This part locks a drone's folding arm open. It is worked by a bare or gloved hand several times a day. x runs outward along the arm from the joint face, in mm.

- Inner half of the joint: a 40 diameter shank, then a 45° cone rising to a 50 diameter head at x = -24.
- Outer half: a 50 diameter front, then an M54 × 2 male thread from x = 15 to 26.
- Closed, it must pull the two faces together and carry 154 N m of bending.
- A 5 mm spring pin, centred at x = -34.7, rises from the shank behind the closed part and keeps it from backing off.
- Open, it must leave everything ahead of x = -26 free. The frame begins at x = -86.
- Dust, pesticide and wash water.
- 1,800 a year.

To pull the faces together, the sleeve works as a union nut. A 45° cone inside bears behind the inner half's head, and an M54 × 2 thread screws on the outer half.

It is 58 mm long, from x = -32 to 26, so it fits the 60 mm available when slid back. The closed end stops just ahead of the spring pin. The bore is 50.5 mm over the 50 mm head: it guides nothing, so a drooping arm doesn't pinch it. The neck runs on the shank with 0.3 mm of play. A relief at the thread's inner end gives the tool its run-out.

Ten flutes, 2.5 mm deep, give a wet glove its grip. On the circle at their floor, 57 mm, the bending stress is 154 N m / 6,980 mm³ = 22 MPa.

It is turned from 6061-T6 tube, with cone, bore and thread in one chucking so that they run true. Hard anodising keeps thread and cone from galling. The coat builds up on the flanks, so the sleeve's thread is first cut 0.15 mm wider in diameter than standard, for the coat and for play.

The part in CadQuery (millimetres):

```python
"""Lock sleeve."""

import cadquery as cq

HEAD_D = 50
HEAD_LENGTH = 24
LOCK_THREAD = 54  # M54 x 2: the sleeve is a union nut, which bears on the cone behind the inner half's head and draws the outer half against it
LOCK_X = (15, 26)
SLEEVE_D = 62
SLEEVE_BACK = -32
SLEEVE_BORE = 50.5  # wide, so that a hanging arm doesn't pinch it
SLEEVE_NECK = 40.3
SLEEVE_RELIEF = (10, 14, LOCK_THREAD + 0.4)  # from, to, diameter
FLUTES = 10
FLUTE_D = 12.4
FLUTE_DEPTH = 2.5
FLUTE_LENGTH = 35
HEAD_R = HEAD_D / 2
CONE_TIP = -HEAD_LENGTH - HEAD_R  # the cone has 45 degrees
SLEEVE_OUTSIDE = [(SLEEVE_BACK, SLEEVE_D / 2 - 2), (SLEEVE_BACK + 2, SLEEVE_D / 2), (LOCK_X[1] - 2, SLEEVE_D / 2), (LOCK_X[1], SLEEVE_D / 2 - 2)]
SLEEVE_INSIDE = [(SLEEVE_BACK, SLEEVE_NECK / 2), (CONE_TIP + SLEEVE_NECK / 2, SLEEVE_NECK / 2), (CONE_TIP + SLEEVE_BORE / 2, SLEEVE_BORE / 2), (SLEEVE_RELIEF[0], SLEEVE_BORE / 2), (SLEEVE_RELIEF[0], SLEEVE_RELIEF[2] / 2),
                 (SLEEVE_RELIEF[1], SLEEVE_RELIEF[2] / 2), (SLEEVE_RELIEF[1], LOCK_THREAD / 2), (LOCK_X[1], LOCK_THREAD / 2)]

flutes = (
    cq.Workplane("YZ")
    .workplane(offset=SLEEVE_BACK)
    .polarArray((SLEEVE_D + FLUTE_D) / 2 - FLUTE_DEPTH, 0, 360, FLUTES)
    .circle(FLUTE_D / 2)
    .extrude(FLUTE_LENGTH)
)

sleeve = (
    cq.Workplane("XY")
    .polyline(SLEEVE_OUTSIDE + SLEEVE_INSIDE[::-1])
    .close()
    .revolve(360, (0, 0, 0), (1, 0, 0))
    .cut(flutes)
)

result = sleeve
```
